This is the last compound gear before a small servo's output. It runs greased on a fixed 1.5 mm pin, at up to 245 rpm and with 0.15 N·m at stall, between thrust faces at heights 0 and 10.35 mm. A pinion of module 0.4 with 8 teeth, shift +0.25, drives it from 7.4 mm away, at heights 7.05 to 10.6. It drives the output wheel, module 0.5 with 29 teeth, shift −0.25, 9.25 mm away, at heights 0.2 to 6.6, with 68 N at the teeth. Above that wheel, on the same axis, rises a shaft 6.0 across. A further wheel, 9.15 across, turns 11.02 mm away near height 9. Damp air is possible, and 30,000 gears are needed a year.

With 68 N on it, the pinion decides this gear. The centres give it 2 × 9.25 / 0.5 − 29 = 8 teeth, and it spans the output wheel's whole 6.4 face: 68 / (6.4 × 0.5) = 21 MPa before the form factor. PBT-GF30 keeps its strength and size in damp air, and a mould makes both rows of teeth at once.

The wheel has 2 × 7.4 / 0.4 − 8 = 29 teeth and is 12.2 across. It passes the output shaft with only about 0.15 to spare, so it can't be larger. It starts at 7.05, 0.45 above the output wheel, and has a 3.1 face.

A solid wheel that thick would sink as it cools, so it is cored from above between a 4 mm hub and an 8 mm rim bore, down to a 1.5 web. The bore has 0.04 of play, and the 10.15 height leaves 0.2 of end play.

CAD program (CadQuery, mm):

```python
"""Third gear."""

from math import acos, cos, degrees, pi, radians, sin, tan
import cadquery as cq

SKIN = 0.8
ROOT_R = 0.25
LEAD_IN = 0.2
STAGES = [(0.3, 8, 29, 0.14), (0.3, 9, 38, 0.12), (0.4, 8, 29, 0.12), (0.5, 8, 29, 0.1)]
PRESSURE_ANGLE = 20
SHIFTS = [0.25, 0.35, 0.25, 0.25]  # in modules; pinions are shifted outward, wheels inward
TIP_CLEARANCE, ROOT_RISE = 0.2, 0.45  # in modules
PINION_CLEARANCES = [TIP_CLEARANCE, 0.3, 0.3, TIP_CLEARANCE]  # more room for the wheel's tips where the load pushes two gears together through their play
THIRD_FACE = 3.1
WHEEL_GAP = 0.45


def polar(radius, angle, centre=(0, 0)):
    return centre[0] + radius * cos(radians(angle)), centre[1] + radius * sin(radians(angle))


MOTOR_FACE = 16
HIGH_DECK, LOW_DECK = MOTOR_FACE + SKIN, 10
THIRD_Z = LOW_DECK + 0.2
THIRD_WHEEL_Z = HIGH_DECK + WHEEL_GAP
THIRD_TOP = THIRD_WHEEL_Z + THIRD_FACE
THIRD_HUB_D, THIRD_RIM_BORE, THIRD_WEB_T = 4, 8, 1.5
MAIN_PIN_D = 1.5
BORE_PLAY = 0.04


def teeth(module, count, shift, backlash, clearance):
    """Involute teeth with fully rounded roots; one tooth points along +X."""
    pitch_r = module * count / 2
    tip_r, root_r = pitch_r + (1 + shift) * module, pitch_r - (1 - shift + clearance) * module
    base_r = pitch_r * cos(radians(PRESSURE_ANGLE))
    involute = lambda r: degrees(tan(acos(base_r / r)) - acos(base_r / r))
    half_tooth = degrees((pi / 2 + 2 * shift * tan(radians(PRESSURE_ANGLE)) - backlash / 2) / count) + involute(pitch_r)
    foot_r = max(base_r, root_r + ROOT_RISE * module)
    radii = [foot_r + (tip_r - foot_r) * (k / 4) ** 1.5 for k in range(5)]
    flank = [(r, half_tooth - involute(r)) for r in radii]
    step = 360 / count
    plan = cq.Workplane("XY").moveTo(*polar(foot_r, -flank[0][1]))
    for middle in (k * step for k in range(count)):
        rising = [polar(r, middle - a) for r, a in flank]
        falling = [polar(r, middle + a) for r, a in reversed(flank)]
        next_foot = polar(foot_r, middle + step - flank[0][1])
        plan = (
            plan.spline(rising[1:], includeCurrent=True)
            .threePointArc(polar(tip_r, middle), falling[0])
            .spline(falling[1:], includeCurrent=True)
            .threePointArc(polar(root_r, middle + step / 2), next_foot)
        )
    return plan.close()


def pinion_teeth(stage):
    module, count, _, backlash = STAGES[stage]
    return teeth(module, count, SHIFTS[stage], backlash, PINION_CLEARANCES[stage])


def wheel_teeth(stage):
    module, _, count, backlash = STAGES[stage]
    return teeth(module, count, -SHIFTS[stage], backlash, TIP_CLEARANCE)


def bore(pin_d, length):
    """A gear's running bore, with a lead-in at its lower end."""
    radius, size = (pin_d + BORE_PLAY) / 2, LEAD_IN / 2
    return (
        cq.Workplane("XZ")
        .polyline([(0, 0), (radius + size, 0), (radius, size), (radius, length), (0, length)])
        .close()
        .revolve(360, (0, 0, 0), (0, 1, 0))
    )


top = THIRD_TOP - THIRD_Z
pinion = pinion_teeth(3).extrude(top - THIRD_FACE)
wheel = wheel_teeth(2).extrude(THIRD_FACE).translate((0, 0, top - THIRD_FACE))
# Cored out between hub and rim
core = (
    cq.Workplane("XY", origin=(0, 0, top - THIRD_FACE + THIRD_WEB_T))
    .circle(THIRD_RIM_BORE / 2)
    .circle(THIRD_HUB_D / 2)
    .extrude(THIRD_FACE - THIRD_WEB_T)
    .faces("<Z")
    .edges()
    .fillet(ROOT_R)
)

result = pinion.union(wheel).cut(core).cut(bore(MAIN_PIN_D, top))
```
